Design the hub of the rear idler on a tracked carrier, which turns on a fixed axle and carries two toothed plates for the track's twin chains. The plates are 14.6 mm thick with 70.3 mm bores, and their middles lie 33 mm to each side of the hub's middle; two 20 x 47 x 20.6 bearings sit side by side about that same middle, and the axle's 28 mm collar and sleeve come in from the ends. The chains load it with up to 9.3 kN in mud and dust, the tensioning yoke leaves 91 mm of width, and we build 120 a year.

Both plates must run true to the bearings, although welding them on will pull the hub. I turn it from S355, which welds well, and bore it to size only after the plates are on. Blackening finishes it.

The hub is 84 mm wide, which leaves 3.5 mm to the yoke on each side. A 76 mm middle between two 70 mm seats gives each plate a shoulder, so the shoulders set the 66 mm between the chains. Each seat runs 1.7 mm past its plate, and 0.8 mm of that is lead-in. A weld there would have a throat of 1.2 mm at most, too little for plate this thick, so a 5 mm fillet goes in the corner between each plate and the 76 mm middle instead. The 51.4 mm between the plates lets the torch in.

Both bearings press into a 46.98 mm bore from the outboard end. They stop on a 3 mm high shoulder, and a circlip in a 49.5 mm groove holds them. Past the shoulder the bore is 41 mm, well clear of the 28 mm collar. Over the bearings 14.5 mm of wall remains.

The part in build123d (millimetres):

```python
"""Idler hub. Its axis is z, with the inboard end at z = 0 and the hub's middle at z = 42."""

from build123d import *

LEAD_IN = 0.8
STRAND_X = 33
SPROCKET_T = 14.6
HUB_D = 76
HUB_SEAT = 70
HUB_W = 84
WHEEL_BEARING = (20, 47, 20.6)  # 3204-2RS
BORE_CLIP = (49.5, 1.85, 1.75)  # DIN 472 47: groove, its width, ring
BEARING_SHOULDER = 41


def turned(corners):
    """The half section of a round piece, from (diameter, z) or (diameter, z, chamfer)."""
    with BuildSketch(Plane.XZ) as face:
        Polygon(*[(c[0] / 2, c[1]) for c in corners])
        for d, z, size in (c for c in corners if len(c) > 2):
            chamfer(face.vertices().sort_by_distance((d / 2, z, 0))[0], size)
    return face.sketch


def hub_outside():
    """From the inboard plate's seat to the outboard end."""
    step = HUB_W / 2 - STRAND_X + SPROCKET_T / 2
    return [(HUB_SEAT, 0, LEAD_IN), (HUB_SEAT, step), (HUB_D, step), (HUB_D, HUB_W - step), (HUB_SEAT, HUB_W - step), (HUB_SEAT, HUB_W, LEAD_IN)]


BEARING_SEAT = WHEEL_BEARING[1] - 0.02  # N7


def bearing_bore(width, bearings):
    """A bore with a shoulder and a circlip groove, from the outboard end inward."""
    d, near, far = BEARING_SEAT, (width + bearings * WHEEL_BEARING[2]) / 2, (width - bearings * WHEEL_BEARING[2]) / 2
    groove = [(d, near + BORE_CLIP[1]), (BORE_CLIP[0], near + BORE_CLIP[1]), (BORE_CLIP[0], near), (d, near)]
    return [(d, width, LEAD_IN), *groove, (d, far), (BEARING_SHOULDER, far), (BEARING_SHOULDER, 0)]


with BuildPart() as hub:
    revolve(turned(hub_outside() + bearing_bore(HUB_W, 2)), Axis.Z)

result = hub.part
```
